A UV-C lamp stands in a mirror-lined bay behind a round plastic cover. This part closes the bay's lower end.

- Datum: x = 0 on the bay's middle line, y = 0 at the reflector's front, y inward, z = 0 at the lamp's seat.
- The reflector is 126 mm wide inside at the front, 111 mm at y = 32 and 71 mm at its back, y = 51. Behind it is an M4 thread at x = 0, z = 9, and an M4 earth screw at x = −26, z = 9.
- Lamp base: 44 × 24 mm, 38 high, centred at y = 29. It goes in leaning 7° outward. Its holder lies below z = 0.
- A metal window lining of inner radius 167.5, about an axis at y = 150, is solid from z = 10 to 29. No light may pass below it.
- 2,400 a year.

UV-C attacks plastic, so this end must be metal and should send light out. I cut it from 2 mm 5052 aluminium, fold it once and polish it.

The floor falls about 19° toward the window, so light that strikes it is thrown outward. Its front edge is an arc that follows the round lining with 1 to 2 mm of clearance and lands behind its solid band. The sides taper with the reflector.

The lamp opening is 47 × 33.5 mm. It leaves 1.5 mm at each side and 1 mm behind the base. The remaining room, over 6 mm, is in front, because the leaning base swings that way.

The rear flange turns down and stops 2 mm above the holder. One hole takes the screw through the reflector, the other the earth screw, so the floor is earthed too.

The floor alone lets light pass below the lining and strike the plastic cover. It leaks through the 1 to 2 mm along the front edge, the 6 mm in front of the lamp base and gaps up to 6 mm wide between the floor's rear corners and the reflector. So I ask the lining's designer to lengthen it downward from z = 10 to z = −95, 1 mm above the column's foot plate. Below z = −27, where the reflector ends, light also spreads sideways, so there the lining must reach 118 mm to each side of the middle line instead of 81 mm. It keeps its radius, so the floor's front edge clears it by the same 1 to 2 mm.

The part in CadQuery (millimetres):

```python
"""Side bay floor. x and y are the brief's; z is counted from the ground, so that the lamp's seat lies at z = 510."""

import math
import cadquery as cq

WALL = 3
COLUMN_R = 172
BAY_W = 127
BAY_LOW = 545
TAPE_T = 0.5
SIDE_RIM_T = 1
CLEAR = {3: 3.4, 4: 4.5, 5: 5.5, 6: 6.6}
MIRROR_T = 1
BAY_DEPTH = 52
BAY_BACK_W = 72
BAY_KNEE = (56, 32)
END_T, FLOOR_RISE, SIDE_SILL_DROP = 2, 7, 10
SIDE_REACH = 150
LAMP_Y = 29
LAMP_BASE = (44, 24, 38)
FLOOR_SCREW_Z = 519
BAY_EARTH = (-26, 30)
X = cq.Vector(1, 0, 0)

SIDE_RIM_R = COLUMN_R - WALL - TAPE_T
BACK_Y, SIDE_LIP_R = BAY_DEPTH - MIRROR_T, SIDE_RIM_R - SIDE_RIM_T - 1


def bay_end_line():
    """The middle line of the floor, at x = 0: lip, top of the rear flange, foot of the rear flange."""
    edge = BAY_LOW - END_T / 2
    front = cq.Vector(0, END_T / 2, edge - SIDE_SILL_DROP)
    back = cq.Vector(0, BACK_Y - END_T / 2, edge + FLOOR_RISE)
    tail = cq.Vector(0, back.y, FLOOR_SCREW_Z - 7)
    lip = front + (front - back) * ((SIDE_LIP_R - SIDE_REACH) / (back.y - front.y))
    return lip, back, tail


t = END_T
front, back, tail = bay_end_line()
way = (back - front).normalized()
normal = X.cross(way)
facet = cq.Plane(origin=front - normal * (t / 2), xDir=X, normal=normal)


def along(y):
    """The distance up the sloping facet at which y is reached."""
    return (y - front.y) / way.y


def level(y, side):
    """The height at y of the facet's upper (side = 1) or lower (side = -1) face."""
    return front.z + along(y) * way.z + side * t / 2 / way.y


wide, narrow, first, last = BAY_W / 2 - 2.5, BAY_BACK_W / 2 - 2, along(6), (back - front).Length - 6

# rear flange, with an inside radius of t
bend = front + way * last
upper, lower = bend + normal * (t / 2), bend - normal * (t / 2)
outer, inner = (BACK_Y, level(BACK_Y, 1)), (BACK_Y - t, level(BACK_Y - t, -1))
flange = (
    cq.Workplane("YZ")
    .polyline([(upper.y, upper.z), outer, (BACK_Y, tail.z), (BACK_Y - t, tail.z), inner, (lower.y, lower.z)])
    .close()
    .extrude(narrow, both=True)
    .edges(cq.selectors.NearestToPointSelector((0, *outer)))
    .fillet(2 * t)
    .edges(cq.selectors.NearestToPointSelector((0, *inner)))
    .fillet(t)
)

# sloping facet, with its round lip
rake = [(wide, first), (BAY_KNEE[0] - 1.2, along(BAY_KNEE[1] - 0.5)), (narrow, last)]
start = along(SIDE_REACH + 0.5 - math.sqrt(SIDE_LIP_R**2 - wide**2))
floor = (
    cq.Workplane(facet)
    .moveTo(-wide, start)
    .threePointArc((0, 0), (wide, start))
    .polyline(rake + [(-x, v) for x, v in rake[::-1]], includeCurrent=True)
    .close()
    .extrude(t)
)

# opening for the lamp
lamp_w, lamp_h = LAMP_BASE[0] + 3, LAMP_BASE[1] + 9.5
opening = (
    cq.Workplane(facet)
    .center(0, along(LAMP_Y + LAMP_BASE[1] / 2 + 1.1) - lamp_h / 2)
    .placeSketch(cq.Sketch().rect(lamp_w, lamp_h).vertices().fillet(3))
    .extrude(t)
)

# screw and earth stud in the rear flange
holes = (
    cq.Workplane("XZ", origin=(0, BACK_Y, FLOOR_SCREW_Z))
    .pushPoints([(0, 0), (BAY_EARTH[0], 0)])
    .circle(CLEAR[4] / 2)
    .extrude(2 * t, both=True)
)

result = floor.cut(opening).union(flange).cut(holes)
```
